- A projector hangs over people's heads from this rod. It must not fall when a clamping knob is loosened.
- Datum: the middle of the upper block, on the rod's axis; z up.
- Upper block: 50 mm high, with a 16.1 mm bore right through.
- Lower clamp: its middle at z = -112, 35 mm high, with the same bore.
- An M6 thumb screw in each presses on the rod from the side. Loosened, it lets the height be trimmed by a few millimetres and the projector be turned.
- Load: 70 N of weight, and a bending moment of 12 N m, as the projector hangs to one side.
- Free ends: up to 30 mm above the block and below the clamp.
- Indoors; 200 a year.

A thumb screw holds by friction alone, so something positive must catch the load. The rod gets a 4 mm cross hole near each end for a pressed-in dowel pin. The upper pin can't pass the block and the lower one can't pass the clamp.

From the block's top to the clamp's foot is 154.5 mm. The rod is 186 mm long, which leaves 19 mm above and 12.5 mm below for the pins. They stand 7 mm and 4.5 mm clear of the bores, and that is the range for trimming.

The bores set the diameter at 16 mm. Under 12 N m the stress is 30 MPa (12,000 N mm over 402 mm³), low for S235. The cross holes lie outside block and clamp, beyond the stretch that is bent.

Bright round bar needs only sawing and two cross holes, drilled 3.8 mm and reamed to 4 H7. A drill alone cuts a little wide, and a pin that catches the projector could then slip out. Blackening protects it and keeps the sliding fit.

The model, in OpenSCAD:

```openscad
// Drop rod. The origin is at its lower end, 142 below the middle of the upper block.

$fn = 96;

eps = 0.1;

ROD_D = 16;
DROP_ROD_L = 186;
ROD_PINS = [6, 176];

// The drop rod has a cross pin at each end, so that the projector can't fall when a knob is loosened.
module rod(length, pins = []) {
    difference() {
        cylinder(d = ROD_D, h = length);
        for (z = pins)
            translate([-ROD_D / 2 - eps, 0, z])
                rotate([0, 90, 0])
                    cylinder(d = 4, h = ROD_D + 2 * eps);
    }
}

rod(DROP_ROD_L, ROD_PINS);
```
